On a cable reel, a carriage travels to and fro to lay the cable. A screw moves it; a second rail above keeps it upright. That rail is the part wanted, 200 a year.
- It spans two 4 mm side plates whose inner faces lie 352 mm apart. Each has a 5.5 mm hole on the rail's axis.
- It also helps to hold the plates at that distance.
- The carriage rides on a ball bushing for a 12 mm shaft, over a stroke of 189 mm.
- Load: up to 150 N across the rail, taken at mid-span.
- Spray and dirt drip off the cable.
- The rail must come out with one plate removed.

Bushing balls run straight on the rail, so its surface must be hard and ground. That comes ready-made: 12 mm hardened, chromed shaft, cut to length. Plain stainless bar would be scored by the balls.

Mid-span, 150 N gives 150 × 352 / 4 = 13.2 N m and 78 MPa. The rail bends about 0.65 mm, which a carriage that only has to stay upright can bear.

Its length is the full 352 mm, so its square ends butt against the plates and space them. Each end has an M5 thread, 14 mm deep, in the shaft's soft core. One screw through each plate holds it, and no separate brackets are needed.

Each end has a 1 mm × 45° chamfer on its outer edge. Without it, the sharp edge would cut the bushing's seals and could knock out balls whenever the rail is slid in. The chamfer still leaves a face 10 mm across to butt against the plate.

CAD program (build123d, mm):

```python
"""Guide rod."""

from build123d import *

CRAWLER_AT, CRAWLER_HEADING = (170, -125), 218
AXLE_PITCH = 80
AXLES = (AXLE_PITCH, 0, -AXLE_PITCH)
TYRE_D = 110
INNER = 176
ROD_D = 12
ROD_BEVEL = 1  # leads the rail in past the bushing's seals and balls
PITCH = {2: 0.4, 2.5: 0.45, 3: 0.5, 4: 0.7, 5: 0.8, 6: 1, 10: 1.5}


def plane(origin, normal, x=None):
    return Plane(origin, x_dir=x or ((0, 1, 0) if normal[0] else (1, 0, 0)), z_dir=normal)


def half_section(*corners):
    """A turned piece's half section in XZ: corners (r, z), or (r, z, chamfer)."""
    points = []
    for before, corner, after in zip(corners[-1:] + corners, corners, corners[1:] + corners[:1]):
        here = Vector(corner[0], 0, corner[1])
        points += [here + (Vector(n[0], 0, n[1]) - here).normalized() * corner[2] for n in (before, after)] if corner[2:] else [here]
    return Face(Wire.make_polygon(points))


def drilling(*corners):
    """A stepped hole that goes down from each location: corners (r, depth)."""
    section = half_section((0, -corners[0][1]), *((r, -depth) for r, depth in corners), *([(0, -corners[-1][1])] if corners[-1][0] else []))
    add(Solid.revolve(section, 360, Axis.Z), mode=Mode.SUBTRACT)


def tapped_hole(d, depth):
    core, drilled = d - PITCH[d], depth + 2 * PITCH[d]
    drilling((d / 2, 0), (d / 2, depth), (core / 2, depth), (core / 2, drilled), (0, drilled + 0.3 * core))


crawler = Location((*CRAWLER_AT, TYRE_D / 2), (0, 0, CRAWLER_HEADING))
sides = [crawler, crawler * Rot(0, 0, 180)]  # left, right
stubs = [side * Location(plane((x, 0, 0), (0, 1, 0), (0, 0, 1))) for side in sides for x in AXLES]
corners = [stubs[k] for k in (0, 2, 3, 5)]
length = 2 * INNER
d = ROD_D
outline = None

with BuildPart() as bar:
    with BuildSketch():
        Circle(d / 2) if d else Polygon(*outline, align=None)
    extrude(amount=length / 2, both=True)
    rims = edges().group_by(Axis.Z)
    chamfer(rims[0] + rims[-1], ROD_BEVEL)
    with Locations(*[plane((0, 0, way * length / 2), (0, 0, way)) for way in (1, -1)]):
        tapped_hole(5, 14)

result = bar.part
```
